This is the end wall of a sheet steel hood that rides on a carriage and covers its drive. Sizes are "out" from the track's centre line and "up" from the floor.

The wall is welded under the hood's 3 mm top, whose underside is 477 up; the top's front lip hangs to 462 up, with its inner face 872 out. The wall screws to the carriage with M6 at 448 and 500 out, 465 up, and a door screws to it with M6 at 857 out, 410 and 170 up.

Seven cables enter side by side, 105 mm wide in all, centred 740 out and 415 up. One is pulled through with its 46 mm plug.

Moving along, the wall must clear a beam's side 425 out, a marker block to 436 out between 262 and 292 up, a rack bar to 486 out and 225 up, levelling screws to 135 up around 545 out, and a cable chain to 108 up beyond 655 out. 120 a year.

The wall's lower edge is drawn by what it passes. It hangs to 125 mm above the floor over the cable chain, 17 mm clear. It steps up to 150 over the levelling screws, to 232 over the rack bar, and to 305 past the marker block. Each step leaves at least 6 mm, so a knocked hood doesn't scrape at once. Above the block the wall reaches in to 432 out, 7 mm from the beam.

The cables enter through one slot, 150 x 50 mm with round ends. Its height passes the 46 mm plug, so no cable has to be cut and wired again on site. A split grommet can close it afterwards.

The sheet is 3 mm DC01, as thick as the top it is welded to, and stiff enough for a flat wall with one large opening. Four 6.6 mm holes take the carriage and door screws. Laser cutting makes outline, slot and holes together. The wall is coated with the hood.

The part in FreeCAD (millimetres):

```python
"""Left hood wall. x starts at its outer face, y at the track's centre line, with out as minus, and z at the carriage's top, 480 above the floor."""

import FreeCAD as App
import Part
from FreeCAD import Vector

RIGHT = Vector(1, 0, 0)
CLEAR = {4: 4.5, 5: 5.5, 6: 6.6, 8: 9, 10: 11, 12: 13.5, 16: 18}
DECK_T = 30
SHELF_IN = -432
HOOD_T = 3
HOOD_OUT = -875
HOOD_H = 355
HOOD_LIP = 18
LEFT_EAR_TAPS = [(y, 15) for y in (-448, -500)]
WALL_FOOT = [(-590, -HOOD_H), (-570, -330), (-494, -330), (-494, -248), (SHELF_IN, -248)]  # clears the levelling screws and the rack bar
ZERO_NOTCH = [(-442, -248), (-442, -175), (SHELF_IN, -175)]  # passes the marker block
WALL_FRONT = [(SHELF_IN, -HOOD_T), (HOOD_OUT + HOOD_T, -HOOD_T), (HOOD_OUT + HOOD_T, -HOOD_LIP), (HOOD_OUT, -HOOD_LIP), (HOOD_OUT, -HOOD_H)]
DOOR_SCREW_Y = -857
DOOR_SCREW_ZS = (-70, -310)
DOOR_HOLES = [(DOOR_SCREW_Y, z) for z in DOOR_SCREW_ZS]
EAR_HOLES = [(y, z - DECK_T) for y, z in LEFT_EAR_TAPS]
ENTRY_L, ENTRY_H, ENTRY_Z = 150, 50, -65  # cable entry, which passes the 46 mm plug
CHAIN_Y = -740


def outline(corners):
    """A face at x = 0 through corners (y, z)."""
    points = [Vector(0, y, z) for y, z in corners]
    return Part.Face(Part.makePolygon(points + points[:1]))


def slot(y, z, length, height):
    """A face at x = 0 with round ends, centred on (y, z) and long in y."""
    r = height / 2
    h = length / 2 - r
    a, b = Vector(0, y - h, z - r), Vector(0, y + h, z - r)
    c, d = Vector(0, y + h, z + r), Vector(0, y - h, z + r)
    return Part.Face(Part.Wire([
        Part.LineSegment(a, b).toShape(),
        Part.Arc(b, Vector(0, y + length / 2, z), c).toShape(),
        Part.LineSegment(c, d).toShape(),
        Part.Arc(d, Vector(0, y - length / 2, z), a).toShape(),
    ]))


wall = outline(WALL_FRONT + WALL_FOOT[:-1] + ZERO_NOTCH).extrude(RIGHT * HOOD_T)
corner = Vector(HOOD_T / 2, HOOD_OUT + HOOD_T, -HOOD_T)
wall = wall.makeFillet(HOOD_T, [e for e in wall.Edges if e.CenterOfMass.distanceToPoint(corner) < 0.01])

entry = slot(CHAIN_Y, ENTRY_Z, ENTRY_L, ENTRY_H).extrude(RIGHT * HOOD_T)
holes = [Part.makeCylinder(CLEAR[6] / 2, HOOD_T, Vector(0, y, z), RIGHT) for y, z in EAR_HOLES + DOOR_HOLES]
wall = wall.cut([entry] + holes)

result = wall
Part.show(result)
```
